The head carries a soft pad and presses moving tape against an MT ferrule, inside the nozzle of a fibre cleaner. In mm: y from the tool's butt, x across, z deep.

It slides in a bore of 3.45 (x) by 5.9 (z) at y 198, widening 0.5° a side back to a ledge at y 183.4. Behind that the bore is 4.3 x 7.8. At rest it is held against the ledge by a spring, 1.9 inside and 2.6 outside, that seats at y 182 and gives 4.3 to 6.1 N. It must stop after 2.5 of travel against a spigot that ends at y 174.5.

The tape is 3.4 x 0.1, runs up one x side, over the pad and down the other, and must not wander more than 0.1. The pad is 1.4 thick in x and 3.4 wide in z; it sits at y 196.6 with its top at 199.1, and has a root 1.3 wide in z and 2 long. Ferrule pins, 0.7 across at 4.6 centres in z, reach down to y 195.5. We need 100,000 a year.

Tape rubs on this piece at every cleaning and the piece itself slides, so acetal is the choice. The mould parts between the cheeks, which keeps the parting line away from the tape. One core forms the slot.

The body is 3.3 x 5.75 at the front and follows the bore's draft with 0.15 of play. A track 3.6 wide between side flanges holds the tape to 0.1 either way. Across the track the core is 2.8, so with tape on both sides it measures 3.0 in a 3.45 bore.

Two hard cheeks with 0.5 radii end at y 198.5, 0.6 below the pad's top, and turn the tape. The slot between them is 1.3, so it squeezes the pad by 0.1, and a pocket takes the root. Beside the pad's seat the slot goes down to y 195, which clears the pins by 0.5.

Lugs 7.1 across catch the ledge. The 1.5 stem centres the spring and ends at y 177, which gives the 2.5 of travel.

The model, in CadQuery:

```python
"""Head."""

import math

import cadquery as cq

CORE_DRAFT = 0.5
PLAY = 0.2
HEAD_TRAVEL = 2.5
TAPE_W = 3.4
NOZZLE_BORE = (4.3, 7.8)
LEDGE_Y = 183.4
LUG_L = 1.4
STEM_D = 1.5
SPIGOT_L = 2.5
GATE_STUB = 0.35
TIP_BORE = (3.45, 5.9)
HEAD_W = 2.8
HEAD_PLAY = 0.15
CHEEK_TOP = 198.5
CHEEK_R = 0.5
PAD_T = 1.4
PAD_Y, ROOT_W, ROOT_L, SQUEEZE, PIN_SLOT_Y = 196.6, 1.3, 2, 0.1, 195
HEAD_SPRING = dict(wire=0.35, outer=2.6, active_coils=16, free_length=16, fitted_length=10)
FORK_SEAT = LEDGE_Y - LUG_L - HEAD_SPRING["fitted_length"]


def station(y):
    """A workplane across the tool, facing its tip."""
    return cq.Workplane(cq.Plane((0, y, 0), (1, 0, 0), (0, 1, 0)))


def span(plane, x0, x1, y0, y1, thickness):
    """A block between limits, its thickness centred on the plane."""
    return (
        cq.Workplane(plane)
        .center((x0 + x1) / 2, (y0 + y1) / 2)
        .rect(abs(x1 - x0), abs(y1 - y0))
        .extrude(thickness / 2, both=True)
    )


def head_slot():
    """The slot between the cheeks: the pad's seat, a pocket for its root, and room for the ferrule's guide pins on either side."""
    width = PAD_T - SQUEEZE
    return (
        span("YZ", PIN_SLOT_Y, CHEEK_TOP, -TIP_BORE[1], TIP_BORE[1], width)
        .cut(span("YZ", PIN_SLOT_Y, PAD_Y, -TAPE_W / 2, TAPE_W / 2, width))
        .union(span("YZ", PAD_Y - 1.3 * ROOT_L, PAD_Y, -ROOT_W / 2, ROOT_W / 2, width))
    )


lug_y = LEDGE_Y - LUG_L
core = (
    span("XY", -HEAD_W / 2, HEAD_W / 2, lug_y, CHEEK_TOP, TAPE_W + PLAY)
    .edges("|Z and >Y")
    .fillet(CHEEK_R)
)

top_w, top_h = TIP_BORE[0] - HEAD_PLAY, TIP_BORE[1] - HEAD_PLAY
spread = 2 * (CHEEK_TOP - LEDGE_Y) * math.tan(math.radians(CORE_DRAFT))
head = (
    station(CHEEK_TOP)
    .rect(top_w, top_h)
    .workplane(offset=LEDGE_Y - CHEEK_TOP)
    .rect(top_w + spread, top_h + spread)
    .loft(ruled=True)
)

# lugs, well clear of the bore
lugs = station(lug_y).rect(TIP_BORE[0], NOZZLE_BORE[1] - 2 * GATE_STUB).extrude(LUG_L)

# the tape's track, between flanges, runs up the sides and round two hard cheeks
track = span("XY", -HEAD_W, HEAD_W, lug_y, CHEEK_TOP, TAPE_W + PLAY).cut(core)

# stem
stem = station(lug_y).circle(STEM_D / 2).extrude(FORK_SEAT + SPIGOT_L + HEAD_TRAVEL - lug_y)

result = head.union(lugs).cut(track).union(stem).cut(head_slot())
```
